Two of these go into each charging socket, 40,000 a year. Each passes a low-voltage signal, 12 mA, between a plug's 3 mm pin and a 0.5 mm² wire.

Datum: z forward along the contact's axis; the socket's rim is at z 32.5. The contact is pushed in from behind. Its bore in the socket is 7.4 mm wide from z −15 to −10.9, then 5.8 mm up to a lip at z 13.6, which the contact may not pass. A bought O-ring, 5 mm bore and 1.5 mm cord, seals it in the wide part. A plate at z −15 holds it from behind and is opened to suit the wire's end.

The pin must touch this contact at least 5 mm later than the mains contacts, whose mouths are at z 21.3.

Damp air, −25 to +64 °C, about 7,300 matings. The grip must be light.

A sleeve that grips by its own spring needs no extra part. Phosphor bronze springs and conducts; silver plating keeps a 12 mA signal contact reliable. It is turned from bar and then slit.

The mouth is 26.3 in front of the shoulder, at z 13.3. That is 0.3 short of the lip and 8 behind the mains contacts.

The mouth is 2.8 across for the 3 mm pin. Two crossed slits, 0.5 wide and 23 long, make four fingers, and each is pushed out by 0.1. In a bore of 2.8 all the way down, the bending stress would be only about 50 MPa with the pin at the mouth. But the pin would go on to push the fingers out at its tip: 10 in, only 13 of their length would still bend, the stress would be about 160 MPa and the grip 5.5 times as hard, which is not light. So the bore is 2.8 for the first 2 only, then widens to 3.2 and stays so down to 22.5, well beyond the reach of the pin's tip. The pin touches the fingers only in those first 2, so 21 of their length still bends, at about 55 MPa. Their thinner wall makes up for the shorter length: the grip is about 0.9 times that at the mouth of the plain bore. They should not relax; a mating test must confirm it. The mouth is chamfered to lead the pin in.

A 2.8 mouth is too narrow for a tool that cuts 3.2 so far behind it. The bore is therefore opened to 3.2 from the front. Before slitting, the mouth is pressed in on an eight-sided mandrel, 2.8 across its flats, and the outside is then turned to size. Each finger so meets the pin with two flats, and the slits' sharp inner edges stay clear of it.

Outside, the sleeve is 5 across and carries the O-ring. A shoulder 7 across and 2 thick keeps the ring in place and rests on the plate. Behind it, a barrel 3 across with a 1.2 hole is crimped on the wire.

CAD program (build123d, mm):

```python
"""Pilot contact."""

from math import cos, pi, radians, tan
from build123d import *

SHOULDER_T = 2
MOUTH = 0.3
PILOT = dict(pin=3, sleeve=5, bore=2.8, relief=3.2, land=2, depth=24, slit=0.5, finger=23, shoulder=7, barrel=3, tail=8, wire=1.2, length=26.3, mm2=0.5, amps=2)
TOP = (Align.CENTER, Align.CENTER, Align.MAX)
CUT = Mode.SUBTRACT


def contact_profile(c):
    """Half section of a contact, (radius, z) from the bottom of the sleeve's bore round to that of the barrel's; z = 0 at the shoulder."""
    mouth, end, point = c["length"], -SHOULDER_T - c["tail"], tan(radians(31))
    bore, wire, floor = c["bore"] / 2, c["wire"] / 2, c["length"] - c["depth"]
    relief = [(bore, floor + 0.5), (c["relief"] / 2, floor + 1.5), (c["relief"] / 2, mouth - c["land"] - 1), (bore, mouth - c["land"])] if c["relief"] else []
    inside = [(0, floor - bore * point), (bore, floor), *relief, (bore, mouth - MOUTH), (bore + MOUTH, mouth)]
    outside = [((c["sleeve"] - MOUTH) / 2, mouth), (c["sleeve"] / 2, mouth - MOUTH / 2), (c["sleeve"] / 2, 0), (c["shoulder"] / 2, 0), (c["shoulder"] / 2, -SHOULDER_T), (c["barrel"] / 2, -SHOULDER_T), (c["barrel"] / 2, end)]
    return inside + outside + [(wire, end), (wire, end + c["tail"] - 1), (0, end + c["tail"] - 1 + wire * point)]


def octagon(flats):
    return [tuple(Vector(flats / 2 / cos(pi / 8), 0).rotate(Axis.Z, 45 * k))[:2] for k in range(8)]


c = PILOT

with BuildPart() as sleeve:
    with BuildSketch(Plane.XZ):
        Polygon(*contact_profile(c), align=None)
    revolve(axis=Axis.Z)
    if c["land"]:  # each finger meets the pin with two flats, clear of its sawn edges
        with BuildSketch(Plane.XY.offset(c["length"])):
            Polygon(*octagon(c["bore"]), align=None)
        extrude(amount=-c["land"] - 1, mode=CUT)
    with Locations((0, 0, c["length"])):  # four fingers, closer than the pin's size, grip it; fitted dry
        Box(c["shoulder"], c["slit"], c["finger"], align=TOP, mode=CUT)
        Box(c["slit"], c["shoulder"], c["finger"], align=TOP, mode=CUT)

result = sleeve.part
```
